This piece screws a thermocouple feedthrough into a vacuum chamber's port and carries the rest of the housing. Distances run outward from the thread's small end.

- Port: 1/2-14 NPT, taped, tightened up to three turns past hand-tight (8.13 mm); allow one turn of gauge tolerance.
- Turned by a standard inch spanner, which must stay off the port's face.
- Carries a stainless tube, 19.05 mm outside, 0.8 mm wall, whose end lies at 23.9 mm. The joint is gas-tight.
- Four bare 1.3 mm leads pass through on a 7.9 mm square; nominal gap to metal at least 1 mm.
- Holds a ceramic disc flush with the small end: 15.4 mm across and 3 mm long, stepped to 14.2 mm over its first 1.2 mm. It must be captive but never squeezed.
- 1 bar difference; baked at up to 450 °C bare, but at most 260 °C once taped into the port, which is all that thread tape bears.
- 3,000 a year.

I turn it from 304 hexagon bar, 22.2 mm across flats, the inch size that just covers the 21.34 mm thread. Hand-tight plus four turns needs 15.4 mm, so I cut 8.5 turns. The hexagon starts at 18.5 mm, 3 mm clear of the port even at the deepest engagement.

The 15 mm bore leaves 1.26 mm beside the leads. At the back, a socket 19.1 mm across and 4.5 mm deep takes the tube with 0.05 mm of braze gap.

Three turns on the taper can close the nose by 0.34 mm, so the disc's seat is 16 mm, 0.6 mm over the disc. That leaves 0.9 mm of wall under the first thread root. Three lugs, 0.4 mm thick, are staked inward to a 14.8 mm circle once the disc is in. They stop 0.2 mm short of its step, so it is captive and loose.

The part in build123d (millimetres):

```python
"""Body."""

import math
from build123d import *

PIPE_D = 21.34
PITCH = 1.814
TAPER = 1 / 16
NOSE_PITCH_D = 19.26
THREAD_DEPTH = 0.8 * PITCH
NOSE_D = NOSE_PITCH_D + THREAD_DEPTH
ROOT_D = NOSE_PITCH_D - THREAD_DEPTH
TAPER_L = (PIPE_D - NOSE_D) / TAPER
ROOT_FLAT = 0.07
TURNS = 8.5  # at full depth
THREAD_L = TURNS * PITCH  # hand-tight at 8.13, three turns by spanner, one of gauge tolerance
RUN_OUT = 0.7 * PITCH  # the groove fades out at 45 degrees
NOSE_CHAMFER = 1.5
HEX_AF = 22.225  # 7/8 inch bar
HEX_AT = 18.5
HEX_L = 9.5
HEX_CHAMFER = 25  # degrees, toward the tube
HEX_BACK_CHAMFER = 10  # degrees, toward the thread
HEX_END = HEX_AT + HEX_L
FOOT_D = 20.3  # the fine lip round the mouth of the tube's socket
FOOT_L = 0.4
BODY_L = HEX_END + FOOT_L
BORE_D = 15
SOCKET_D = 19.1
SOCKET_L = 4.5
EDGE_BREAK = 0.1
SEAT_D = 16
SPACER_L = 3
STAKES = 3  # lugs pushed in from the mouth's edge, which stop short of the ceramic disc's step
STAKE_W = 1.5
STAKE_REACH = 0.6
STAKE_T = 0.4
STAKE_BITE = 0.4  # of the punch, into the wall
STAKE_DEPTH = STAKE_REACH * STAKE_T / STAKE_BITE


def thread_groove(z, length=PITCH, slope=TAPER / 2):
    """Up to one turn of the 60 degree groove from z on; its root rises by slope."""
    root_r = (ROOT_D + z * TAPER) / 2
    width = PITCH - ROOT_FLAT / 2
    top_r = root_r + (width - ROOT_FLAT) / 2 / math.tan(math.radians(30))
    with BuildPart(mode=Mode.PRIVATE) as groove:
        with BuildLine():
            Helix(PITCH * math.hypot(1, slope), length, root_r, center=(0, 0, z), cone_angle=math.degrees(math.atan(slope)))
        with BuildSketch(Plane.XZ):
            Polygon((root_r, z - ROOT_FLAT / 2), (top_r, z - width / 2), (top_r, z + width / 2), (root_r, z + ROOT_FLAT / 2), align=None)
        sweep(is_frenet=True)
    return groove.part


staked = True

corner_r = HEX_AF / 2 / math.cos(math.radians(30)) + EDGE_BREAK
front, back = ((corner_r - PIPE_D / 2) * math.tan(math.radians(a)) for a in (HEX_CHAMFER, HEX_BACK_CHAMFER))
with BuildPart() as body:
    with BuildSketch(Plane.XZ):
        Polygon((0, 0), (NOSE_D / 2 - NOSE_CHAMFER, 0), ((NOSE_D + NOSE_CHAMFER * TAPER) / 2, NOSE_CHAMFER),
                (PIPE_D / 2, TAPER_L), (PIPE_D / 2, HEX_AT), (corner_r, HEX_AT + back), (corner_r, HEX_END - front),
                (PIPE_D / 2, HEX_END), (FOOT_D / 2, HEX_END), (FOOT_D / 2 - FOOT_L, BODY_L), (0, BODY_L), align=None)
    revolve(axis=Axis.Z)
    with BuildSketch():
        RegularPolygon(HEX_AF / 2, 6, major_radius=False)
    extrude(amount=BODY_L, mode=Mode.INTERSECT)
    with Locations((0, 0, BODY_L)):
        CounterBoreHole(BORE_D / 2, SOCKET_D / 2, SOCKET_L)
    with Locations(Rot(X=180)):
        Hole(SEAT_D / 2, SPACER_L)
    chamfer(body.faces().sort_by(Axis.Z)[0].inner_wires()[0].edge(), EDGE_BREAK)
    for turn in range(math.ceil(TURNS) + 1, 0, -1):
        add(thread_groove(THREAD_L - turn * PITCH), mode=Mode.SUBTRACT)
    add(thread_groove(THREAD_L, RUN_OUT, slope=1), mode=Mode.SUBTRACT)
    if staked:
        with BuildSketch(Plane.XY.offset(STAKE_DEPTH)):
            with PolarLocations(SEAT_D / 2, STAKES):
                Rectangle(2 * STAKE_REACH, STAKE_W)
        extrude(amount=STAKE_T)
        with BuildSketch():
            with PolarLocations(SEAT_D / 2, STAKES):
                Rectangle(2 * STAKE_BITE, STAKE_W)
        extrude(amount=STAKE_DEPTH, mode=Mode.SUBTRACT)

result = body.part
```
